- Closes the gear chamber of a waterproof micro servo and hangs it in the truck.
- Heights z are from the servo's underside, x from its centre; every axis is on the centre line.
- Truck: four M2.5 screws on 28 x 7, or one M2 at each end, 28 apart; posts 24 mm apart, their tops at z 19.7.
- Below: seam at z 17.8, spigot of radius 4.83 about x ±5.7 and 1 mm high, seal cord 0.5 mm. M1.4 screws at x ±10.2, y ±4.7 reach z 21.4.
- Output at x 5.7: wheel 9.42 across to z 22.6; bearing 9 x 2.5 from z 22.8, up to 198 N sideways; shaft 4.95 with a ring of 0.6 cord in a 4.1 groove, z 25.9 to 26.7. The horn's hub begins at z 27.6.
- Pins: 1.38 mm at x -0.3 to z 25.35, 148 N, its gear 8.66 across to z 19.0 and ending at z 22.7; 0.98 mm at x -5.5 to z 21.15, its gear ending at z 19.2.
- Mud and water, 1 m deep.
- 10,000 a year.

Bearing and pins must line up, so their seats are milled in one set-up, in 6061-T6. The larger pin presses with 148 / (1.38 x 2.35) = 46 MPa, which aluminium bears without creep.

The roof follows what lies beneath. The flat face is at z 23.8; a platform to 25.8 surrounds the bearing, a tongue to 27.0 covers the long pin, and a round boss to 27.3 holds the shaft seal. The short pin gets a 2.8 mm boss that hangs down to z 19.3, just above its gear.

The shaft bore is 5.1 mm: a 0.5 mm gap to the groove's floor squeezes the 0.6 cord by a sixth. A 30 degree lead-in lets the ring enter from below. The screw threads are blind, so they open no path through the roof.

The 1 mm ears have four 2.65 mm holes and, for the older trucks, an open 2.4 mm slot at each end.

The part in build123d (millimetres):

```python
"""Top cover."""

import math
from build123d import *

LENGTH, WIDTH, CORNER_R = 23, 12, 1
Z_UPPER_SEAM = 17.8
Z_FACE = 23.8
EDGE = 0.15
FINE_EDGE = 0.1
Z_TAB, TAB_T, TAB_SPAN, TAB_R = 19.7, 1, 31.8, 1.2
MOUNT_X, MOUNT_Y, MOUNT_D = 28, 7, 2.65
TAB_SLOT_W, TAB_SLOT_R = 2.4, 0.6
FACE_CORNER = 0.9
Z_PLATFORM, PLATFORM_R, LOBE_R, PLATFORM_BLEND = 25.8, 5.95, 4.2, 2
Z_TONGUE, TONGUE_R, TONGUE_BLEND = 27, 1.55, 1.6
Z_BOSS, BOSS_R, SHAFT_HOLE_D = 27.3, 4.6, 5.1
STAGES = [(0.2, 8, 40, 0.8), (0.2, 12, 40, 1), (0.2, 10, 42, 2), (0.3, 10, 30, 3.4)]
CENTRES = [module * (pinion + wheel) / 2 for module, pinion, wheel, _ in STAGES]
FACES = [face for *_, face in STAGES]
X_OUTPUT = 5.7
X_MIDDLE = X_OUTPUT - CENTRES[3]
X_MOTOR, X_END = X_MIDDLE - CENTRES[0], X_MIDDLE - CENTRES[1]
Z_BRIDGE = 15.6
WHEEL_GAP, END_PLAY = 0.2, 0.1
Z_SECOND_WHEEL = Z_BRIDGE + WHEEL_GAP
Z_THIRD_WHEEL = Z_SECOND_WHEEL + FACES[1] + WHEEL_GAP
Z_OUTPUT_WHEEL = Z_THIRD_WHEEL + FACES[2] + WHEEL_GAP
Z_CEILING = Z_OUTPUT_WHEEL + FACES[3] + WHEEL_GAP
Z_PIN_BOSS = Z_OUTPUT_WHEEL + END_PLAY
PIN_BOSS_D = 2.8
MIDDLE_BORE_D, MIDDLE_PIN_L, Z_MIDDLE_PIN = 1.4, 12, 13.35
END_BORE_D, END_PIN_L, Z_END_PIN = 1, 6, 15.15
PIN_LEAD = 0.2
SPIGOT_R = 4.83
SPIGOT_PLAY = 0.02
UPPER_BEARING = (5, 9, 2.5)
Z_UPPER_BEARING_END = Z_CEILING + UPPER_BEARING[2]
BEARING_RELIEF_D = 7.6
BEARING_RELIEF_H = 0.1
SEAT_LEAD = 0.15
UPPER_SEAT_D = UPPER_BEARING[1]  # H7, a push fit
REBATE_DEPTH = 0.4
REBATE_W = 0.6
GLAND_LEAD, GLAND_LEAD_ANGLE = 0.2, 30
SCREW_D = 1.4
SCREW_PITCH = 0.3
SCREW_INSET = 1.3
SCREW_THREAD_DEPTH = 4.1
SCREW_DRILL_DEPTH = 4.7
SCREWS = [(sx * (LENGTH / 2 - SCREW_INSET), sy * (WIDTH / 2 - SCREW_INSET)) for sx in (1, -1) for sy in (1, -1)]
ON_BASE = (Align.CENTER, Align.CENTER, Align.MIN)


def level(z):
    return Plane.XY.offset(z)


def stadium(x0, x1, radius):
    """Two half circles about x0 and x1 on the centre line, and what lies between them."""
    with BuildSketch(mode=Mode.PRIVATE) as outline:
        with Locations(((x0 + x1) / 2, 0)):
            SlotCenterToCenter(x1 - x0, 2 * radius)
    return outline.sketch


def tab_outline():
    with BuildSketch() as outline:
        RectangleRounded(TAB_SPAN, WIDTH, TAB_R)
        with GridLocations(TAB_SPAN, 0, 2, 1):
            SlotCenterToCenter(TAB_SPAN - MOUNT_X, TAB_SLOT_W, mode=Mode.SUBTRACT)
        fillet([v for v in outline.vertices() if abs(v.X) > TAB_SPAN / 2 - EDGE and abs(v.Y) < TAB_SLOT_W], TAB_SLOT_R)
    return outline.sketch


def face_outline():
    with BuildSketch() as outline:
        Rectangle(LENGTH, WIDTH)
        chamfer(outline.vertices(), FACE_CORNER)
    return outline.sketch


def keyhole(radius, small_radius, blend):
    """A circle about the output axis, blended into a narrower lobe about the middle pin."""
    lobe = stadium(X_MIDDLE, X_OUTPUT, small_radius)
    with BuildSketch() as outline:
        add(lobe)
        with Locations((X_OUTPUT, 0)):
            Circle(radius)
        fillet([v for v in outline.vertices() if X_MIDDLE + EDGE < v.X < X_OUTPUT and abs(abs(v.Y) - small_radius) < 1e-3], blend)
    return outline.sketch


def platform_outline():
    lobes = keyhole(PLATFORM_R, LOBE_R, PLATFORM_BLEND)
    with BuildSketch() as outline:
        add(lobes)
        Rectangle(LENGTH, 2 * WIDTH, mode=Mode.INTERSECT)
        fillet(outline.vertices().group_by(Axis.X)[-1], PLATFORM_BLEND)
    return outline.sketch


def spigot_outline(extra=0):
    """The outline of the spigot below; with extra, that of the cover's pocket or of its rebate for the seal cord."""
    return stadium(-X_OUTPUT, X_OUTPUT, SPIGOT_R + extra)


def slab(outline, z0, z1, mode=Mode.ADD):
    """Extrudes an outline from one height to another, in the part being built."""
    return extrude(Pos(0, 0, z0) * outline, amount=z1 - z0, dir=(0, 0, 1), mode=mode)


def round_step(places, diameter, z0, z1, mode=Mode.ADD):
    with Locations(*[(x, y, z0) for x, y in places]):
        Cylinder(diameter / 2, z1 - z0, align=ON_BASE, mode=mode)


def lead_in(places, diameter, z, size, angle=45):
    """Countersinks the mouth of a hole that opens downward."""
    with Locations(*[(x, y, z) for x, y in places]):
        Cone(diameter / 2 + size, diameter / 2, size / math.tan(math.radians(angle)), align=ON_BASE, mode=Mode.SUBTRACT)


OUTPUT, MIDDLE, MOTOR, END, CENTRE = ([(x, 0)] for x in (X_OUTPUT, X_MIDDLE, X_MOTOR, X_END, 0))
CUT = Mode.SUBTRACT

tabs, face, platform, tongue = tab_outline(), face_outline(), platform_outline(), keyhole(BOSS_R, TONGUE_R, TONGUE_BLEND)
pocket, rebate = spigot_outline(SPIGOT_PLAY), spigot_outline(REBATE_W)
z_relief = Z_UPPER_BEARING_END + BEARING_RELIEF_H
with BuildPart() as cover:
    slab(tabs, Z_TAB, Z_TAB + TAB_T)
    with Locations(level(Z_TAB + TAB_T)), GridLocations(MOUNT_X, MOUNT_Y, 2, 2):
        Hole(MOUNT_D / 2, TAB_T)
    chamfer(cover.edges().group_by(Axis.Z)[-1], FINE_EDGE)
    slab(face, Z_TAB, Z_FACE)
    chamfer(cover.edges().group_by(Axis.Z)[-1], FINE_EDGE)
    slab(platform, Z_FACE - FINE_EDGE, Z_PLATFORM)
    chamfer(cover.edges().group_by(Axis.Z)[-1], EDGE)
    slab(tongue, Z_PLATFORM, Z_TONGUE)
    chamfer(cover.edges().group_by(Axis.Z)[-1], FINE_EDGE)
    round_step(OUTPUT, 2 * BOSS_R, Z_PLATFORM, Z_BOSS)
    chamfer(cover.edges().group_by(Axis.Z)[-1], EDGE)
    with BuildSketch(level(Z_UPPER_SEAM)):
        RectangleRounded(LENGTH, WIDTH, CORNER_R)
    extrude(amount=Z_TAB - Z_UPPER_SEAM)
    # Gear chamber, with the rebate for the seam ring, a boss for the end pin, and holes for both pins
    slab(pocket, Z_UPPER_SEAM, Z_CEILING, CUT)
    slab(rebate, Z_UPPER_SEAM, Z_UPPER_SEAM + REBATE_DEPTH, CUT)
    round_step(END, PIN_BOSS_D, Z_PIN_BOSS, Z_CEILING)
    round_step(END, END_BORE_D, Z_PIN_BOSS, Z_END_PIN + END_PIN_L + 2 * END_PLAY, CUT)
    round_step(MIDDLE, MIDDLE_BORE_D, Z_CEILING, Z_MIDDLE_PIN + MIDDLE_PIN_L + 2 * END_PLAY, CUT)
    lead_in(END, END_BORE_D, Z_PIN_BOSS, PIN_LEAD)
    lead_in(MIDDLE, MIDDLE_BORE_D, Z_CEILING, PIN_LEAD)
    # Seat for the MR95 bearing, relief for its inner ring, and the bore for the shaft ring with its lead-in
    round_step(OUTPUT, UPPER_SEAT_D, Z_CEILING, Z_UPPER_BEARING_END, CUT)
    lead_in(OUTPUT, UPPER_SEAT_D, Z_CEILING, SEAT_LEAD)
    round_step(OUTPUT, BEARING_RELIEF_D, Z_UPPER_BEARING_END, z_relief, CUT)
    round_step(OUTPUT, SHAFT_HOLE_D, z_relief, Z_BOSS, CUT)
    lead_in(OUTPUT, SHAFT_HOLE_D, z_relief, GLAND_LEAD, GLAND_LEAD_ANGLE)
    # Blind M1.4 threads
    round_step(SCREWS, SCREW_D, Z_UPPER_SEAM, Z_UPPER_SEAM + SCREW_THREAD_DEPTH, CUT)
    round_step(SCREWS, SCREW_D - SCREW_PITCH, Z_UPPER_SEAM, Z_UPPER_SEAM + SCREW_DRILL_DEPTH, CUT)

result = cover.part
```
